A robot's forearm joins a rolling reducer to the wrist body 340 mm ahead of it, and 300 are needed a year. With the reducer's face as datum, that face has a 120 mm recess 5.9 mm deep with a 2.5 mm O-ring on its floor, and the wrist body has a 124 mm seat; both have sixteen M8 threads in four straight rows, 78 mm from the axis, at 10 and 30 mm to each side of the row's middle. Each also has a 6 mm pin hole, 78 mm from the axis and midway between two rows. A fixed ring of 190 mm bore surrounds the root for its first 18 mm, and ahead of it, 28 mm from the datum, the root needs a 6 mm hole for the zeroing gauge. A 40 mm cable sleeve must be held on the axis at the root, an 18 mm harness runs inside, and weight bends the root with 2,500 N m, and with up to 4,400 N m as the arm speeds up or brakes, while the drive twists it with up to 2,000 N m; every kilogram here loads the elbow.

Weight counts here, so the link is a tube in A356 aluminium. It is sand-cast round one core, because flanges, cones and an end wall would waste most of a solid bar.

The tube is 141 mm outside and 118 inside, which gives a section modulus of about 140,000 mm³. At 2,500 N m the bending stress is only 18 MPa, and at the 4,400 N m of a hard start or stop it is 31 MPa.

Both ends widen to 186 mm for the screws. Their rows are straight, so at each end I mill a flat pocket into each of four sides, just outside the tube. The M8 heads then sit in the open, and a key reaches them from the side. Cones lead from the tube into the flanges.

Turned spigots fit the 120 mm recess and the 124 mm seat. The root's is 4 mm long, and so squeezes the O-ring to 1.9 mm. A 20 mm wall closes the root and holds the cable sleeve in a 40 mm bore. One 6 mm pin hole in each end face sets the angle of the joint.

The model, in CadQuery:

```python
"""Forearm. Its Z is the axis of J4, the rolling reducer, whose face, the datum, lies at z = 440; the wrist is toward +Z."""

import math
import cadquery as cq

FIT = 0.06  # play of a spigot in its seat, taken off the spigot
CUTTER_R = 10  # corner that the end mill leaves
CLEARANCE = 9  # M8
DOWEL = (6, 16)
PIN_PRESS = 0.03  # the hole that holds a diamond pin is cut with an undersize reamer
GAUGE_HOLE = (6, 10)  # one on each side of every joint: with the axis at zero, the two pins of the zeroing gauge enter both
EDGE = 1  # chamfer of the square outside edges

FORE_ROW = 78  # the forearm's screws stand in four straight rows, so far from its axis
FORE_SCREW_AT = [p for t in (-30, -10, 10, 30) for p in ((FORE_ROW, t), (t, FORE_ROW), (-FORE_ROW, t), (t, -FORE_ROW))]
CARRIER_DOWEL = (FORE_ROW * math.cos(math.radians(45)), FORE_ROW * math.sin(math.radians(45)))
PILOT = 120  # recess in the face of the hollow J4 carrier
J4_FACE = 440  # output face of the J4 reducer
J4_SLEEVE = 40
COLLAR_NOSE = 458
FORE_D, FORE_BORE, FORE_FLANGE_D = 141, 118, 186
FORE_SEATS, FORE_CONES, FORE_END = (478, 712), (518, 672), 780
FORE_POCKET_WIDTH, WRIST_SPIGOT = 94, 124
NAME_PAD = (24, 120)
FORE_ROOT = J4_FACE + 16  # inner face of the wall that holds the J4 sleeve

sleeve_r = J4_SLEEVE / 2
pilot_r = (PILOT - FIT) / 2
flange_r = FORE_FLANGE_D / 2
spigot_r = (WRIST_SPIGOT - FIT) / 2
mouth_r = (FORE_BORE - 8) / 2

# The profile of (radius, z), from the bore's lower end outward and up
FORE_PROFILE = [
    (sleeve_r, J4_FACE - 4 + EDGE),
    (sleeve_r + EDGE, J4_FACE - 4),
    (pilot_r - EDGE, J4_FACE - 4),
    (pilot_r, J4_FACE - 4 + EDGE),
    (pilot_r, J4_FACE),
    (flange_r - EDGE, J4_FACE),
    (flange_r, J4_FACE + EDGE),
    (flange_r, FORE_SEATS[0] + 4),
    (FORE_D / 2, FORE_CONES[0]),
    (FORE_D / 2, FORE_CONES[1]),
    (flange_r - 3, FORE_SEATS[1] - 4),
    (flange_r, FORE_END - 30),
    (flange_r, FORE_END - EDGE),
    (flange_r - EDGE, FORE_END),
    (spigot_r, FORE_END),
    (spigot_r, FORE_END + 5 - EDGE),
    (spigot_r - EDGE, FORE_END + 5),
    (mouth_r + EDGE, FORE_END + 5),
    (mouth_r, FORE_END + 5 - EDGE),
    (mouth_r, FORE_END - 20),
    (FORE_BORE / 2, FORE_END - 40),
    (FORE_BORE / 2, FORE_ROOT + 30),
    (35, FORE_ROOT),
    (sleeve_r + EDGE, FORE_ROOT),
    (sleeve_r, FORE_ROOT - EDGE),
]

fore = cq.Workplane("XZ").polyline(FORE_PROFILE).close().revolve(360, (0, 0, 0), (0, 1, 0))

# Name pad, drawn with draft
name_pad = (
    cq.Workplane("ZX", origin=(0, FORE_D / 2 - 4, sum(FORE_CONES) / 2))
    .sketch()
    .rect(NAME_PAD[1], NAME_PAD[0])
    .vertices()
    .fillet(3)
    .finalize()
    .extrude(4.8, taper=8)
)
fore = fore.union(name_pad)

# Pockets for the screws' heads, at both ends of each side
pockets = (
    cq.Workplane("YZ", origin=(FORE_D / 2 + 0.3, 0, 0))
    .pushPoints([(0, FORE_SEATS[0] + 28), (0, FORE_SEATS[1] - 28)])
    .rect(FORE_POCKET_WIDTH, 56)
    .extrude(26)
    .edges("|X")
    .fillet(CUTTER_R)
)
for angle in (0, 90, 180, 270):
    fore = fore.cut(pockets.rotate((0, 0, 0), (0, 0, 1), angle))

# Screws and diamond pins of both flanges
root = cq.Workplane("XY", origin=(0, 0, J4_FACE))
end = cq.Workplane("XY", origin=(0, 0, FORE_END))
pin_r = (DOWEL[0] - PIN_PRESS) / 2
pin_depth = DOWEL[1] / 2 + 1  # the dowel stands on its floor, and out of it by 1 less than half its length

fore = (
    fore.cut(root.pushPoints(FORE_SCREW_AT).circle(CLEARANCE / 2).extrude(FORE_SEATS[0] - J4_FACE + 1))
    .cut(end.pushPoints(FORE_SCREW_AT).circle(CLEARANCE / 2).extrude(-(FORE_END - FORE_SEATS[1] + 1)))
    .cut(root.pushPoints([CARRIER_DOWEL]).circle(pin_r).extrude(pin_depth))
    .cut(end.pushPoints([CARRIER_DOWEL]).circle(pin_r).extrude(-pin_depth))
)

# Gauge hole, on the -Y side
gauge = (
    cq.Workplane("XZ", origin=(0, -(flange_r - GAUGE_HOLE[1]), COLLAR_NOSE + 10))
    .circle(GAUGE_HOLE[0] / 2)
    .extrude(GAUGE_HOLE[1] + 1)
)

result = fore.cut(gauge)
```
